- Holds a wiper's geared motor inside a camera box, in line with the wiper's shaft.
- Datum: wiper axis for x, the box's front face for y (rearward), its underside for z (mm).
- Motor: Ø20 × 56, axis at z 17, front face at y 30. It has a Ø7 boss 1.5 high and two M2.5 threads at x ±7.5.
- Box floor: top at z 3, with M3 threads at (±17, 50), reached from above with the motor in place.
- A shaft coupling, Ø10, turns ahead of the motor, up to y 25.
- A camera shelf lies overhead at z 30.
- Torque: 0.5 N m peak, reversing.
- Dry inside; 150 a year.

The motor wants an upright face and the box offers a floor, so an angle with one bend does the job. I cut it from 2 mm 5052 sheet, with a 2 mm inside radius.

The upright stands from y 28 to 30. Its rear face meets the motor, and 3 mm remain to the coupling. It ends at z 28, 2 mm under the shelf. A Ø7.3 hole locates the motor's boss, which at 1.5 mm high stays within the sheet, and two Ø2.9 holes take the motor's screws.

The foot runs back beneath the motor to y 60. Its top is at z 5 and the motor's lowest point at z 7, so they don't touch. The bracket is 46 mm wide, which puts the two Ø3.4 foot holes at x ±17, outside the Ø20 motor, where a straight key reaches them.

The peak torque is only 0.5 N m / 34 mm = 15 N at each foot screw.

The model, in CadQuery:

```python
"""Wiper bracket."""

import cadquery as cq

HEAD_T = 3
WIPER_Z = 17
WIPER_BRACKET, WIPER_BRACKET_W, WIPER_BRACKET_T = [(28, 28), (28, HEAD_T), (60, HEAD_T)], 46, 2
WIPER_FEET, WIPER_MOTOR_SCREWS = [(-17, 50), (17, 50)], [(-7.5, WIPER_Z), (7.5, WIPER_Z)]
CLEAR = {2: 2.4, 2.5: 2.9, 3: 3.4, 4: 4.5, 5: 5.5, 6: 6.6, 8: 9}


def folded(path, thickness, radius):
    """The section of a bent sheet. The path is one face, and the metal lies to its left."""
    (y, top), (_, z), (end, _) = path
    bend = radius + thickness
    return (
        cq.Workplane("YZ")
        .moveTo(y, top)
        .lineTo(y, z + bend)
        .tangentArcPoint((y + bend, z), relative=False)
        .lineTo(end, z)
        .lineTo(end, z + thickness)
        .lineTo(y + bend, z + thickness)
        .tangentArcPoint((y + thickness, z + bend), relative=False)
        .lineTo(y + thickness, top)
        .close()
    )


WIPER_FACE = cq.Workplane("XZ", origin=(0, WIPER_BRACKET[0][0], 0))


def make_wiper_bracket():
    return (
        folded(WIPER_BRACKET, WIPER_BRACKET_T, WIPER_BRACKET_T)
        .extrude(WIPER_BRACKET_W / 2, both=True)
        .copyWorkplane(WIPER_FACE)
        .pushPoints([(0, WIPER_Z)])
        .hole(7.3, WIPER_BRACKET_T)
        .copyWorkplane(WIPER_FACE)
        .pushPoints(WIPER_MOTOR_SCREWS)
        .hole(CLEAR[2.5], WIPER_BRACKET_T)
        .copyWorkplane(cq.Workplane("XY", origin=(0, 0, HEAD_T + WIPER_BRACKET_T)))
        .pushPoints(WIPER_FEET)
        .hole(CLEAR[3], WIPER_BRACKET_T)
    )


result = make_wiper_bracket()
```
